A small gearmotor lies beside a spindle and drives it through module 0.3 gears. This part holds the motor and sets the gear centres. The datum is the spindle's axis, with X toward the motor.

- Motor: axis at X 19.8 mm; 6 mm pilot, 1.2 mm long; two M1.6 threads at Y ±5 mm.
- Housing: a flat floor in the same plane as the motor's face, with two M2 shoulder screws at X 11.6, Y ±7 mm. Shoulders are 2.49 mm across and 3 mm long, entering the floor by up to 1.2 mm.
- The screws' spacing may be 0.15 mm out either way; the gear centres must still hold within 0.02 mm.
- A wire bundle passes at X 11.3 mm, between Y -1 and 4 mm.
- Room: 19.2 mm wide, out to X 27.2 mm.
- Gear force 6 N; motor 37 g.
- 900 a year.

The gear centres rest on this part, so I locate it with the screws' shoulders and not with clearance holes. One shoulder fits a 2.5 mm hole. The other passes a slot 2.52 mm wide and 2.8 mm long that points at the hole. The slot absorbs 0.15 mm of spacing error either way, yet holds the bracket closely along the line of centres.

Motor and housing floor share one plane, so the bracket is a flat plate with a single working face. I mill it from 6061-T6, with that face, the outline, the holes and the slot in one set-up, which keeps their distances true.

It is 2 mm thick: the 1.2 mm pilot fits inside it, and the 3 mm shoulders still enter the floor by 1 mm. At 18.8 mm wide it clears the housing's sides by 0.2 mm. A throat 9 mm wide, cut in to X 13 mm, lets the wires through.

The model, in CadQuery:

```python
"""Motor bracket."""

import cadquery as cq

CLEAR = {1.6: 1.7, 2: 2.4, 2.5: 2.9, 3: 3.4}  # clearance holes, ISO 273
SLIP = 0.02
BAY_W = 19.2
MODULE = 0.3
WHEEL_TEETH = 100
PINION_TEETH = 32
CENTRES = MODULE * (WHEEL_TEETH + PINION_TEETH) / 2
MOTOR_PILOT_D = 6
MOTOR_SCREWS = 10
BRACKET_T, BRACKET_FROM, BRACKET_TO, BRACKET_THROAT, BRACKET_SCREW = 2, 9.4, 26, 13, (11.6, 7)
FITTED_D = 2.5
FITTED_SLOT_L = 2.8  # one shoulder screw passes a reamed hole, the other a slot that points at it and takes up the scatter of their distance
CHANNEL_W = 9  # the throat's width, for the wires
BRACKET_SCREWS = [(BRACKET_SCREW[0], side * BRACKET_SCREW[1]) for side in (-1, 1)]
CUTTER_R = 2.2
MOTOR_HOLES = [(CENTRES, side * MOTOR_SCREWS / 2) for side in (-1, 1)]

throat = (
    cq.Workplane("XY", origin=(BRACKET_FROM, 0, 0))
    .rect(2 * (BRACKET_THROAT - BRACKET_FROM), CHANNEL_W)
    .extrude(BRACKET_T)
    .edges("|Z")
    .fillet(CUTTER_R + 0.5)
)

bracket = (
    cq.Workplane("XY", origin=(BRACKET_FROM, 0, 0))
    .box(BRACKET_TO - BRACKET_FROM, BAY_W - 0.4, BRACKET_T, centered=(False, True, False))
    .edges("|Z")
    .fillet(1)
    .cut(throat)
)

for places, d in (([(CENTRES, 0)], MOTOR_PILOT_D), (MOTOR_HOLES, CLEAR[1.6]), (BRACKET_SCREWS[:1], FITTED_D)):
    bracket = bracket.faces(">Z").workplane(origin=(0, 0, 0)).pushPoints(places).hole(d)

bracket = (
    bracket.faces(">Z")
    .workplane(origin=(0, 0, 0))
    .pushPoints(BRACKET_SCREWS[1:])
    .slot2D(FITTED_SLOT_L, FITTED_D + SLIP, 90)
    .cutThruAll()
)

result = bracket
```
